- Job: lowest structural member of an indoor delivery robot; it joins wheels, battery and upper frame.
- Datum: robot centre on the floor, x across, y to the rear, mm. Underside at z 80.
- Casters: four M10 stems at (±125, ±170); the floor contact lies 20 off the stem, in any direction.
- Drive wheels: 140 diameter, 45 wide, centred at (±175, 0, 70), moving 12 up and down. Their 19 wide arms lie at x ±138 and rise through this level.
- Arm pivot blocks below: M5 screws at x ±121.7 and ±154.3, y -107 and -85.
- Battery: 150 x 180, centred, standing through this level.
- Posts to the deck above: M6 at (±178, -122) and (±150, 112).
- Also carries a wheel driver at (0, -156), with M4 fixings 128 x 70 apart, and a 200 x 100 circuit board at (0, 158). M4 also for battery tray (±90, ±70) and strap (±90, ±25), shells (±25, ±215), charging port (±9, 217) and main switch (-181, 135 and 155).
- The circuit board stands on six M3 standoffs pressed into 4.2 holes: (±95, 113), (±95, 203), (-5, 125) and (-5, 191).
- Cables: grommets in 24 holes at (±88, -114) and (±116, 104); ties at (±106, -68) and (±72, 121).
- Arm stops at (±138, 55): a 20 wide rubber buffer strikes the underside, and a 16 wide pad is glued on top.
- Room: 414 x 484 at the middle of its bowed sides; corner radius 67 about (±138, ±168).
- Load: 74 kg in all; in a dip two diagonal casters carry it, 363 N each.
- Indoors, wet floors. 2,000 a year.

Nearly everything here is a hole at a given place, so one flat plate, laser cut from S235, does the job without welding or bending. It measures 392 x 448 x 4 mm.

The openings for battery, arms and wheels leave only 29.5 mm of plate on each side at mid-length. That is acceptable because the deck posts stand near the casters and take the load up there. The longest step, from front caster to post, is 71.5 mm, and the wheel's contact may lie 20 mm further out: 363 x 91.5 = 33,200 N mm. This moment acts at the post, where the plate's side is only 26.8 mm away, measured square to the step. Counting that and 50 mm inward, less the 6.6 mm hole, 70.2 x 4² / 6 = 187 mm³ gives 177 MPa, about 75% of yield.

The wheel openings are 75 x 154 mm and run out through the edge. The battery's is 154 x 186 mm.

At 4 mm the plate takes M4 threads directly, so driver, battery tray and shells need no nuts. Powder coat protects it from wet floors.

The model, in CadQuery:

```python
"""Chassis. Its underside lies on z = 0 here, which is 80 above the floor; x and y are the robot's."""

import math

import cadquery as cq

PLATE = 4
CHASSIS_Z, CHASSIS = 84, (392, 448, PLATE)
DECK_POSTS = [(s * x, y) for x, y in ((178, -122), (150, 112)) for s in (1, -1)]
LIP_SCREWS = [(25, -215), (-25, -215)]
BATTERY = (150, 180, 110)
TRAY_HOLES = (180, 140)
HOOP_HOLES = (180, 50)
TRACK, WHEEL_D, WHEEL_W = 350, 140, 45
CASTER_X = 125
CASTER_Y = 170
CASTER_STEM = (10, 20)
CASTERS = [(sx * CASTER_X, sy * CASTER_Y) for sy in (-1, 1) for sx in (1, -1)]
ARM_X = 138
ARM_W = 19
ARM_REACH = 96
ARM_RISE = 28
PIVOT_Z = WHEEL_D / 2 - ARM_RISE  # low, so that a newton of thrust changes the wheel's load by only 0.44 N
BUSH_FLANGE = 1
BLOCK = (11, 34, CHASSIS_Z - PLATE - PIVOT_Z)
BLOCK_SCREWS = 22
FORK_W = ARM_W + 2 * (BUSH_FLANGE + 0.3 + BLOCK[0])
BLOCKS = [(s * ARM_X + k * (FORK_W - BLOCK[0]) / 2, -ARM_REACH) for s in (1, -1) for k in (1, -1)]
BLOCK_HOLES = [(x, y + s * BLOCK_SCREWS / 2) for x, y in BLOCKS for s in (1, -1)]
PCB_MARGIN = 5
POWER_PCB = (200, 100)
POWER_AT = (0, 158)
POWER_PROPS = [(-5, -33), (-5, 33)]
DRIVER_Y = -156
DRIVER_HOLES = (128, 70)
SWITCH_AT = (-197, 145, 128)
SWITCH_FEET = [(SWITCH_AT[0] + 16, SWITCH_AT[1] + s * 10) for s in (1, -1)]
CHARGE_FEET = [(9, 217), (-9, 217)]
GROMMET_HOLE, TIE_HOLE, TIE_SPAN = 24, 4.5, 11
CHASSIS_PORTS = [(s * x, y) for x, y in ((88, -114), (116, 104)) for s in (1, -1)]
CHASSIS_TIES = [(106, -68, 0), (-106, -68, 0), (72, 121, 90), (-72, 121, 90)]  # x, y, and the turn of the bridge
CLEAR = {3: 3.4, 3.5: 3.9, 4: 4.5, 5: 5.5, 6: 6.6, 10: 10.5}
STANDOFF_HOLE = 4.2
SIDES = (1, -1)


def grid(span, at=(0, 0)):
    return [(at[0] + sx * span[0] / 2, at[1] + sy * span[1] / 2) for sy in (-1, 1) for sx in (-1, 1)]


def pcb_holes(size, at=(0, 0)):
    return grid([v - 2 * PCB_MARGIN for v in size], at)


def tie_holes(ties):
    """Pairs of holes; the web between them takes a cable tie."""
    return [
        (
            x + s * TIE_SPAN / 2 * math.cos(math.radians(turn)),
            y + s * TIE_SPAN / 2 * math.sin(math.radians(turn)),
        )
        for x, y, turn in ties
        for s in SIDES
    ]


def rounded(width, height, radius, at=(0, 0)):
    return cq.Workplane("XY").center(*at).rect(width, height).extrude(PLATE).edges("|Z").fillet(radius)


def pierce(body, d, places):
    return body.faces(">Z").workplane(origin=(0, 0, 0)).pushPoints(places).hole(d)


plate = rounded(*CHASSIS[:2], 60)
plate = plate.cut(rounded(BATTERY[0] + 4, BATTERY[1] + 6, 2))
for s in SIDES:
    plate = plate.cut(rounded(WHEEL_W + 30, WHEEL_D + 14, 6, (s * (TRACK / 2 + 10), 0)))
    plate = plate.cut(rounded(ARM_W + 44, 94, 12, (s * ARM_X, -4)))

plate = pierce(plate, CLEAR[CASTER_STEM[0]], CASTERS)
plate = pierce(plate, CLEAR[5], BLOCK_HOLES)
plate = pierce(plate, CLEAR[6], DECK_POSTS)
plate = pierce(plate, 4, [*grid(TRAY_HOLES), *grid(HOOP_HOLES), *SWITCH_FEET, *CHARGE_FEET])
plate = pierce(plate, 4, [*grid(DRIVER_HOLES, (0, DRIVER_Y)), *[(x, s * y) for x, y in LIP_SCREWS for s in SIDES]])
plate = pierce(
    plate,
    STANDOFF_HOLE,
    pcb_holes(POWER_PCB, POWER_AT) + [(POWER_AT[0] + x, POWER_AT[1] + y) for x, y in POWER_PROPS],
)
plate = pierce(plate, GROMMET_HOLE, CHASSIS_PORTS)
plate = pierce(plate, TIE_HOLE, tie_holes(CHASSIS_TIES))

result = plate
```
